Two million a year are needed of the upright screen that forms the wall of a small single-use cell strainer. It must pass single cells in water, buffer or 70% ethanol and stop rigid particles over 40 µm. Before a plastic frame is moulded round it, it is pushed up a steel core to a shoulder, and it must stay there unaided. Measured down from that shoulder, the core tapers from 23.78 mm across to 23.59 mm at 10.7 mm. The frame's windows run from 1.8 to 10.7 mm, and a separate floor screen lies at 12.9 mm. Four upright bars, at least 2.5 mm wide, part the windows. The frame must hold each edge by 1 mm or more, and no joint may show in a window. In use it bears at most about 12 mm of liquid.

The openings call for woven cloth: nylon monofilament, 0.08 mm thick, with 40 µm openings. A flat band cut on a heated steel-rule die wastes little, and the heat seals the thread ends. It is then rolled on a mandrel and welded ultrasonically.

I roll it to a 23.69 mm bore, half way along the core's taper. It slides on easily and stretches by 0.4% at the shoulder, which holds it there. A height of 12.3 mm leaves 1.8 mm held above the windows and 1.6 mm below, and stops short of the floor screen.

The ends overlap by 1.5 mm, enough for a weld and narrow enough to hide behind a 2.5 mm bar. The band follows the circle for 353°, then its tail runs straight. By the time the tail reaches the other end it has risen about 0.09 mm, so it just passes over the cloth there.

The model, in CadQuery:

```python
"""Side mesh. Z runs up from the sleeve's lower edge; the core's shoulder is at Z = 12.3."""

from math import radians, tan
import cadquery as cq

HEIGHT = 14.5
SHRINK = 0.016  # of the frame as it cools; the cloth keeps its size
MOUTH_H = 1.2  # down to the sleeve's upper edge
COLLAR_R = 12.6
WALL = 0.9  # of collar and ribs at their top
BORE_DRAFT = 0.5
RING_H = 2.1
SHOULDER_H = 0.7
MESH_T = 0.08  # two 38 um threads
BAND_LAP = 1.8  # of the sleeve in the bottom ring, by the cold frame's sizes; 1.6 in the mould
BAND_ROLL = 353  # degrees; from there the band's tail runs straight on over its other end
SEAM_LAP = 1.5  # two plies for the weld
TAPER = tan(radians(BORE_DRAFT))
GROW = 1 / (1 - SHRINK)
SILL_Z = RING_H + SHOULDER_H
BAND_Z = SILL_Z - BAND_LAP
BAND_TOP = HEIGHT - MOUTH_H
BAND_H = BAND_TOP - BAND_Z
BORE_R = COLLAR_R - WALL
BAND_R = GROW * (BORE_R - (BAND_TOP - SILL_Z) / 2 * TAPER)  # the core's size half way up its taper
TAIL = BAND_R * tan(radians(360 - BAND_ROLL)) + SEAM_LAP

# A band of cloth rolled into a sleeve, its ends lapped and welded inside a rib
# It lines the bore and bows a little in the windows once the frame has shrunk. It is drawn as rolled, at the
# core's size, which sinks it 0.2 into the cold wall, and with its tail not yet pressed flat
tail = (
    cq.Workplane("XY")
    .box(MESH_T, TAIL, BAND_H, centered=False)
    .translate((BAND_R, 0, 0))
    .rotate((0, 0, 0), (0, 0, 1), BAND_ROLL)
)
band = (
    cq.Workplane("XZ")
    .moveTo(BAND_R, 0)
    .rect(MESH_T, BAND_H, centered=False)
    .revolve(BAND_ROLL, (0, 0, 0), (0, 1, 0))
    .union(tail)
)

result = band
```
